A pallet shuttle's top cover is 3 mm aluminium sheet and too limp by itself. Someone servicing the machine may lean on it with 300 N, and it shouldn't sink more than about 3 mm.

Four identical stiffeners go across it underneath, 800 a year. The cover rests on upright steel plates; two of them face each other 558 mm apart. The stiffeners must drop between these each time the cover goes back on, on a welded frame that isn't exact. Cables run 22 mm below the sheet. Along the vehicle, each has 24 mm at the tightest place, between the battery hatch and a gearbox.

They are joined to the cover for good before it is painted, and they should add little to the weight that one person lifts.

A 20 x 20 x 2 mm square tube uses the height above the cables and leaves 2 mm. Its second moment is (20⁴ - 16⁴) / 12 = 7,870 mm⁴. With 300 N in the middle of 554 mm it sinks 1.9 mm, even without help from the sheet, and is stressed to 53 MPa.

I choose 6063-T6 because it is a stock extrusion that welds to an aluminium cover, and each rib weighs about 0.2 kg. Stitch welds join it along the sheet.

The length is 554 mm, 2 mm short of the steel plates at each end. The cover then drops in without the ribs catching on the frame, and the sheet itself bridges the last 2 mm to its support. Square saw cuts are the only work on the piece.

The part in CadQuery (millimetres):

```python
"""Cross rib."""

import cadquery as cq

INNER_X = 318  # inboard face of the inner plates
WALL_X = 240  # inboard face of the drive wall
RIB, RIB_WALL, RIB_PLAY = 20, 2, 2  # square tube under the top cover; it ends just short of the plates that carry the cover
CROSS_RIB = (RIB_PLAY - INNER_X, WALL_X - RIB_PLAY)


def rib(start, end):
    """Square tube along x."""
    return (
        cq.Workplane("YZ")
        .workplane(offset=start)
        .rect(RIB, RIB)
        .rect(RIB - 2 * RIB_WALL, RIB - 2 * RIB_WALL)
        .extrude(end - start)
    )


result = rib(*CROSS_RIB)
```
